- Closes the cable end of an outdoor IP54 plug and squeezes the cable's seal. It goes on with one straight push and locks without screws.
- All distances run back from the seal's seat inside the grip's tail.
- Seal: a soft rim, 19.2 to 23.8 mm in diameter and 2.5 mm thick, to be squeezed to 2 mm. It then pushes back at an estimated 0.34 MPa.
- Tail bore: 24 mm, opening to 24.6 at the tail's end, 19.5 mm back. From 5.5 mm back, a flat way on the left and right widens it to 26 mm across, 10.8 mm high.
- Each way has two windows, 11 to 15.3 mm back, 4.1 mm high, centred 3.05 mm above and below the middle.
- The tail's end is an octagon 31.2 mm wide and 29 high. Four corner tabs, 4 mm wide, stand 1.8 mm proud, 42 degrees from horizontal.
- Cables of 8 to 17 mm pass through and may bend at the exit. A separate clamp takes their pull.
- Volume: 200,000 a year.

The seal sits deep in the tail, so the cap has a tube that reaches in and presses on its rim. From the tube's end to the barbs' catches is 13.3 mm. The windows' edges are at 15.3 mm, which leaves the seal its 2 mm.

Two arms carry two barbs each. To enter, an arm bends 0.6 mm over 7.4 mm: 1.5 × 1.03 × 0.6 / 7.4² = 1.7 percent strain. Plain PA6 takes that more safely than a glass-filled grade. Flats on the tube give the arms about 1 mm to bend into.

The rim stands 0.2 mm off the tail, so the barbs can pass their windows' edges before they spring out. The seal then presses them back: 103 mm² × 0.34 MPa = 35 N, or 4 MPa on the four catches.

The 18.6 mm bore flares to 21 mm at the exit, where the cable may bend. Recesses in the rim take the corner tabs.

The cap is injection moulded. Slots through the end face let blades of the mould form the catches, so it needs no slides.

The model, in build123d:

```python
"""Tail cap. x runs back along the plug's axis and z up; the seal's seat is at x = 148.5 (TAIL_X)."""

from build123d import *

CUT = Mode.SUBTRACT
PLAY = 0.2
TAIL = [(148.5, 14.8, 9.4, 14.1, 15.4, 8.6, 15.7), (168, 14.5, 9.3, 13.9, 15.2, 8.4, 15.6)]
CAP = [TAIL[1], (172.3, 14.1, 9, 13.5, 15, 8.2, 15.4), (173.2, 13.3, 8.6, 12.7, 14.2, 7.8, 14.6)]
TAIL_X, CAP_X, END_X = TAIL[0][0], CAP[0][0], CAP[-1][0]
WINDOW_X = 163.8
WINDOW_H = 4.1
WINDOW_Z = 3.05
ENTRY_R = 9.3
SEAL_T = 2.5
SEAL_SQUEEZE = 0.5
ARM_Y = 12.8
BARB = 0.8


def across(x):
    return Plane.YZ.offset(x)


def turned(profile, start=0, arc=360, mode=Mode.ADD, blend=0):
    """Revolves (x, radius) corners about the plug's axis."""
    with BuildSketch(Plane.XZ.rotated((start, 0, 0))) as section:
        Polygon(*profile, align=None)
        if blend:
            fillet(section.vertices(), blend)
    revolve(section.sketch, Axis.X, arc, mode=mode)


def outline(x, corners, mirrored=True):
    """A face across the axis from (y, z) corners, which are those of one side if it is mirrored."""
    corners = corners + [(-y, z) for y, z in reversed(corners) if mirrored]
    return Face(Wire.make_polygon([(x, y, z) for y, z in corners]))


def octagon(x, high, y1, z1, y2, z2, wide, *flank):
    """A section of eight crowned facets; a flank's corner, if given, sets the sides in (not used here)."""
    crown = (y2 - y1) ** 2 / 340
    y3, z3 = flank or (y2, z2)
    edges = []
    for s in (1, -1):
        edges += [Edge.make_three_point_arc((x, -y1, s * z1), (x, 0, s * high), (x, y1, s * z1)),
                  Edge.make_three_point_arc((x, s * y3, z3), (x, s * wide, 0), (x, s * y3, -z3))]
        for t in (1, -1):
            edges.append(Edge.make_three_point_arc((x, s * y1, t * z1), (x, s * ((y1 + y2) / 2 + crown), t * ((z1 + z2) / 2 + crown)), (x, s * y2, t * z2)))
            if flank:
                edges.append(Edge.make_line((x, s * y2, t * z2), (x, s * y3, t * z3)))
    return Face(Wire(edges))


def cap_keys(play, end_play=0):
    """The four corner tabs of the tail that enter the cap's rim."""
    with BuildPart() as part:
        with BuildSketch(across(CAP_X)):
            for angle in (42, -42):
                Rectangle(40, 4 + 2 * play, rotation=angle)
            Circle(13.5, mode=CUT)
        extrude(amount=1.8 + end_play)
        if not play:
            loft([octagon(*row) for row in CAP[:2]], mode=Mode.INTERSECT)
    return part.part


def barb_windows():
    """Openings in the cap's end face behind the barbs"""
    rows = [(WINDOW_X, ARM_Y, ARM_Y + BARB + 0.1, 5.05), (END_X, ARM_Y - 0.15, ARM_Y + BARB + 0.25, 5.2)]
    return [Solid.make_loft([outline(x, [(s * y0, -z), (s * y1, -z), (s * y1, z), (s * y0, z)], False).outer_wire() for x, y0, y1, z in rows]) for s in (1, -1)]


floor_x, tube_x, arm_x = END_X - 2, TAIL_X + SEAL_T - SEAL_SQUEEZE, WINDOW_X - 3.8
with BuildPart() as part:
    loft([octagon(*row) for row in CAP], ruled=True)
    loft([octagon(CAP_X, 13, 8.4, 12.3, 14, 7.7, 14.2), octagon(floor_x, 12.8, 8.3, 12.1, 13.9, 7.6, 14.1)], mode=CUT)
    add(cap_keys(0.1, PLAY), mode=CUT)
    split(bisect_by=across(CAP_X + PLAY))  # the seam lets the barbs pass their windows' edges; the seal presses them back
    turned([(tube_x, 0), (tube_x, 11.3), (floor_x, 11.6), (floor_x, 0)])  # presses the seal's rim
    turned([(tube_x, 0), (tube_x, ENTRY_R + 0.3), (floor_x, ENTRY_R), (END_X, ENTRY_R + 1.2), (END_X, 0)], mode=CUT)
    for s in (1, -1):  # a flat on the tube, and the snap arm over it
        for mode, rows in [(CUT, [(tube_x, 10.5, ARM_Y, 6.2), (floor_x, 10.7, ARM_Y, 6)]), (Mode.ADD, [(arm_x, 11.8, ARM_Y, 4.85), (floor_x, 11.65, ARM_Y + 0.1, 5)])]:
            loft([outline(x, [(s * y0, -z), (s * y1, -z), (s * y1, z), (s * y0, z)], False) for x, y0, y1, z in rows], mode=mode)
        with BuildSketch(Plane.XY.offset(WINDOW_Z), Plane.XY.offset(-WINDOW_Z)):
            Polygon((arm_x, s * ARM_Y), (WINDOW_X, s * ARM_Y), (WINDOW_X, s * (ARM_Y + BARB)), (WINDOW_X - 1, s * (ARM_Y + BARB)), align=None)
        extrude(amount=WINDOW_H / 2 - 0.35, both=True)
    add(barb_windows(), mode=CUT)

result = part.part
```
